- Holds a laser seam sensor beside a robot's welding torch, leaning 18° toward it.
- Datum: the torch axis where it leaves a flat bracket; y toward the sensor, z along the torch, x across.
- Bracket: flat face at z = 0. Two M5 countersunk screws come up through it at y = 66 and 100, x = 0, about 8 mm beyond the face.
- Sensor: a case 44 mm wide, 0.42 kg with its shield. Its back runs from (y 110, z 20) up toward the torch at 18°. A rail on it has its inner face at x = −12, with two M5 screws at (y 97.4, z 32.7) and (y 89.4, z 57.5), reaching 10 mm past that face.
- Keep beyond y = 45, clear of torch and hoses.
- Allow 5 g for starts and knocks. Spatter.
- 1,500 a year.

The sensor must keep its aim, so I want one stiff piece without joints or adjustment. It is milled from a block of 6061-T6; a bent sheet would need ribs and would still let the aim wander.

The block is 24 mm thick, centred on x = 0, so its side is the rail's seat. The outline climbs from a foot along the bracket to the upper rail screw, 67 mm high in all, and stays about 2 mm off the sensor's back so that only the rail locates it. A short toe runs on under the sensor.

At 5 g the sensor pulls with about 21 N, 66 mm above the bracket. A pull across is the worst, for both foot screws stand on the middle line of a foot 24 mm wide: 21 × 66 / 12 is about 116 N, or 58 N a screw, which M5 hardly notices; stiffness is what the thickness buys. A 4 mm pocket in each side saves weight and leaves a 16 mm web. The foot threads are 10 mm deep, those for the sensor 12. Paint covers the outside except the foot, the rail's seat and the threads; these are masked, as a film under the screws would settle and shift the aim.

CAD program (CadQuery, mm):

```python
"""Sensor holder, drawn lying on its side: X here is the brief's y, Y is its z, and Z is its x + 12."""

import math
import cadquery as cq


def polar(radius, angle):
    return radius * math.cos(math.radians(angle)), radius * math.sin(math.radians(angle))


PITCH = {3: 0.5, 4: 0.7, 5: 0.8, 6: 1, 8: 1.25, 10: 1.5, 12: 1.75, 16: 2}
SENSOR_LEAN = 18
SENSOR_RAIL = 14
SENSOR_HOLDER_T, SENSOR_HOLDER = 24, [(57, 5, 5), (110, 5, 5), (126, 16, 5), (113, 23, -6), (87, 59, 8), (66, 36, 8)]
SENSOR_RELIEF, SENSOR_FEET = [(64, 12, 4), (86, 12, 4), (76, 42, 4), (70, 33, 4)], [66, 100]
RELIEF_DEPTH = 4
SENSOR_PLACE = cq.Location((0, 110, 20), (1, 0, 0), 90 + SENSOR_LEAN)
SENSOR_HOLES = [16, 42]  # along the sensor


def tangents(circles):
    """For each corner circle: itself, and the directions from its centre in which the outline meets and leaves it."""
    def normal(a, b):
        return math.degrees(math.atan2(b[1] - a[1], b[0] - a[0]) - math.acos((a[2] - b[2]) / math.dist(a[:2], b[:2])))
    ways = [normal(a, b) for a, b in zip(circles, circles[1:] + circles[:1])]
    return [(c, a, a + (b - a) % 360 - 360 * (c[2] < 0)) for c, a, b in zip(circles, ways[-1:] + ways, ways)]


def outline(circles, z=0):
    """The closed wire of the corner circles and their common tangents, at height z."""
    wire = cq.Workplane("XY", origin=(0, 0, z))
    for i, ((u, v, r), a, b) in enumerate(tangents(circles)):
        start, middle, end = [(u + polar(r, t)[0], v + polar(r, t)[1]) for t in (a, (a + b) / 2, b)]
        wire = wire.lineTo(*start) if i else wire.moveTo(*start)
        wire = wire.threePointArc(middle, end)
    return wire.close()


def tapped(d, depth):
    """A tapped hole with its drill point, running up from the origin."""
    drill = round(d - PITCH[d] + 0.01, 1)
    drill_depth = depth + 2 * PITCH[d]
    point = drill / 2 / math.tan(math.radians(70))
    return (
        cq.Workplane("XZ")
        .polyline([
            (0, 0), (d / 2, 0), (d / 2, depth), (drill / 2, depth),
            (drill / 2, drill_depth), (0, drill_depth + point),
        ])
        .close()
        .revolve(360, (0, 0, 0), (0, 1, 0))
    )


holder = outline(SENSOR_HOLDER).extrude(SENSOR_HOLDER_T)

# relief on both sides
for z in (SENSOR_HOLDER_T - RELIEF_DEPTH, 0):
    holder = holder.cut(outline(SENSOR_RELIEF, z).extrude(RELIEF_DEPTH))

# sensor
sensor_tap = tapped(5, 12)
for along in SENSOR_HOLES:
    _, x, y = (SENSOR_PLACE * cq.Location((0, along, SENSOR_RAIL / 2 + 1))).toTuple()[0]
    holder = holder.cut(sensor_tap.translate((x, y, 0)))

# bracket
foot_tap = tapped(5, 10).rotate((0, 0, 0), (1, 0, 0), -90)
for x in SENSOR_FEET:
    holder = holder.cut(foot_tap.translate((x, 0, SENSOR_HOLDER_T / 2)))

result = holder
```
